The brush roller of a robot vacuum is an ABS tube, 20 mm outside and 12.3 mm inside at its end, narrowing to 12.1 mm at 9 mm deep, and its undriven end needs a cap that carries a small steel axle at 1,100 rpm with up to 10 N across it. Measured outward from the tube's end, a 3 × 7 × 3 mm ball bearing sits from 5 to 8 mm in a fixed cup whose mouth is at 4 mm and 7.5 mm wide, narrowing to 6.9; the axle passes through the bearing and ends in a knurled shank, 2.6 mm across and reaching inward to −3, while the tube's end face carries a moulding scar up to 0.5 mm high. Hair winds round anything that turns here, and 120,000 caps are needed a year.

ABS bonds to an ABS tube with solvent, so I mould the cap in the same plastic and need no screw or snap. A plug 9 mm long gives the joint its area and centres the cap.

The flange is 22 mm across and 3 mm thick. A shallow groove in its inner face leaves room for the tube's scar, so the cap still seats squarely on the rim.

A nose stands 2 mm out of the flange to the bearing. Its tip narrows to 4.2 mm, so it touches only the inner ring. It enters the cup's mouth with a gap that narrows to about 0.4 mm, which leaves hair little way in.

The axle's shank presses into a 2.56 mm bore, where its knurl bites. The bore runs through the nose and a central post, 5.6 mm thick, inside the hollow plug, so the axle is held over about 7 mm while the walls stay thin enough to mould well.

The model, in CadQuery:

```python
"""Roller idle cap."""

import cadquery as cq

DRAFT = 1.0
RIB_DRAFT = 0.6
GATE_SINK = 0.5
CORE_R = 10.0
CORE_T = 3.9
CAP_R = 11.0
CAP_T = 3.0
IDLE_BEARING, IDLE_NOSE = (3.0, 7.0, 3.0), 2.0  # 683
STUB_HEAD = (4.4, 0.8)
STUB_SEAT_D, STUB_END_D, STUB_STEP = IDLE_BEARING[0] - 0.01, 2.6, 0.5  # the knurl stays under the bearing's bore
PLUG_L = 9.0
PLUG_BORE = 8.8


def revolved(*profile):
    """A profile of (r, z) turned about the Z axis."""
    return cq.Workplane("XZ").polyline(profile).close().revolve(360, (0, 0, 0), (0, 1, 0))


def roller_cap(flange):
    """A flange from 0 outward, with room for the core's gate scar, and a plug that is solvent-bonded into the core."""
    r = CORE_R - CORE_T
    rim = (CAP_R - 0.08, flange)
    groove = (CORE_R - 0.4, 0), (CORE_R - 0.6, GATE_SINK), (r + 0.01, GATE_SINK)
    plug = (r - 0.09, -PLUG_L + 0.6), (r - 0.6, -PLUG_L), (0, -PLUG_L)
    near = cq.selectors.NearestToPointSelector
    profile = (
        cq.Sketch()
        .polygon([(0, flange), rim, (CAP_R, 0), *groove, *plug, (0, flange)])
        .vertices(near((*rim, 0)) + near((*groove[1], 0)))
        .fillet(0.6)
        .reset()
        .vertices(near((*groove[2], 0)))
        .fillet(GATE_SINK)
        .reset()
    )
    return cq.Workplane("XZ").placeSketch(profile).revolve(360, (0, 0, 0), (0, 1, 0))


plug_bore = cq.Workplane("XY", origin=(0, 0, -PLUG_L)).circle(PLUG_BORE / 2).extrude(PLUG_L + 0.4, taper=DRAFT)
post = cq.Workplane("XY", origin=(0, 0, -5.4)).circle(5.6 / 2).extrude(6.4, taper=-RIB_DRAFT)

tip, ring = CAP_T + IDLE_NOSE, STUB_HEAD[0] / 2 - 0.1
nose = revolved((0, CAP_T - 0.5), (3.2, CAP_T - 0.5), (3.0, tip - 0.4), (ring, tip), (0, tip))  # bears on the inner ring only

bore = STUB_END_D / 2 - 0.02  # the axle's knurl bites in here
axle_bore = revolved((0, tip), (STUB_SEAT_D / 2 + 0.05, tip), (bore, tip - STUB_STEP - 0.2), (bore, -3.6), (0, -3.6))

result = roller_cap(CAP_T).cut(plug_bore).union(post).union(nose).cut(axle_bore)
```
